Job: hold the power socket, data socket, fuse holder and stop button of a table-top robot, under the rim of its round wooden top (radius 130 mm).
- Each of the four has an M16 x 1 thread and a body 18 mm deep with 4 mm solder tags. Nuts are 19 across flats and 3 thick. Front flanges are 19 across; the button is 22 across and stands 16 mm out.
- The button must stand out past the rim and be easy to hit without touching the rest. The panel itself must not show past the rim.
- Two 3.5 mm wood screws, 70 mm apart, go up into the top on a line 107 mm from its centre.
- A slap on the button: allow 50 N.
- Dry indoor use. Five a year.

An angle does the job: a foot under the top and a face that hangs down. It is laser cut from 2 mm aluminium and bent once, so it needs no tool of its own.

The face stands 118 mm from the centre of the top. At 100 mm wide its corners reach 128 mm, just inside the rim. The button ends at 134 mm, and at its place, 38 mm to one side, that is almost 10 mm past the rim. It sits 30 mm from its neighbour, the others 23 mm apart, which leaves room for their nuts.

The holes are 16.2 mm, 18 mm below the top, so that the nuts clear the bend. A 50 N slap bends the sheet with 50 x 18 = 900 N mm. The button sits only 12 mm from the end, so count 12 mm to each side of it, less the 4 mm screw hole. That is 20 mm of width, and 900 / (20 x 2 x 2 / 6) = 68 MPa. The sheet is 5052-H32, which yields near 190 MPa, so it holds.

The price of so short a foot is that the bodies cover the wood screws. The panel has to be screwed up before its sockets go in.

The part in OpenSCAD (millimetres):

```openscad
// Socket panel. The origin is on the underside of the wooden top, at the middle of the panel's front face, 118 mm from the centre of the top; y points outward, z up.

$fn = 96;

PANEL_W = 100;
PANEL_H = 30;
PANEL_FOOT = 18;
PANEL_T = 2;
PANEL_R = 2;
// four M16 x 1 panel parts
PANEL_DROP = 18;
PANEL_HOLE = 16;
PANEL_SCREWS = [70, 11];
PANEL_X = [-15, 8, 38, -38];  // power socket, fuse, stop button and data socket; the button stands apart, and out past the rim of the top
eps = 0.01;

// A hole from the origin down the z axis.
module bore(d, depth) {
    translate([0, 0, -depth - eps])
        cylinder(d = d, h = depth + 2 * eps);
}

// The panel's outline from the side, with its top front corner at the origin rounded.
module rounded_corner(r) {
    hull() {
        translate([-r, -r]) circle(r);
        translate([-PANEL_FOOT, -PANEL_H]) square([PANEL_FOOT, PANEL_H - r]);
        translate([-PANEL_FOOT, -PANEL_H]) square([PANEL_FOOT - r, PANEL_H]);
    }
}

// Sheet bent once, with the inner radius PANEL_R.
module bent_strip(width) {
    rotate([90, 0, 90])
        linear_extrude(width, center = true)
            difference() {
                rounded_corner(PANEL_R + PANEL_T);
                translate([-PANEL_T, -PANEL_T]) rounded_corner(PANEL_R);
            }
}

module panel() {
    difference() {
        bent_strip(PANEL_W);
        for (x = PANEL_X)
            translate([x, 0, -PANEL_DROP])
                rotate([-90, 0, 0])
                    bore(PANEL_HOLE + 0.2, PANEL_T);
        for (x = [-1, 1])
            translate([x * PANEL_SCREWS[0] / 2, -PANEL_SCREWS[1], 0])
                bore(4, PANEL_T);
    }
}

panel();
```
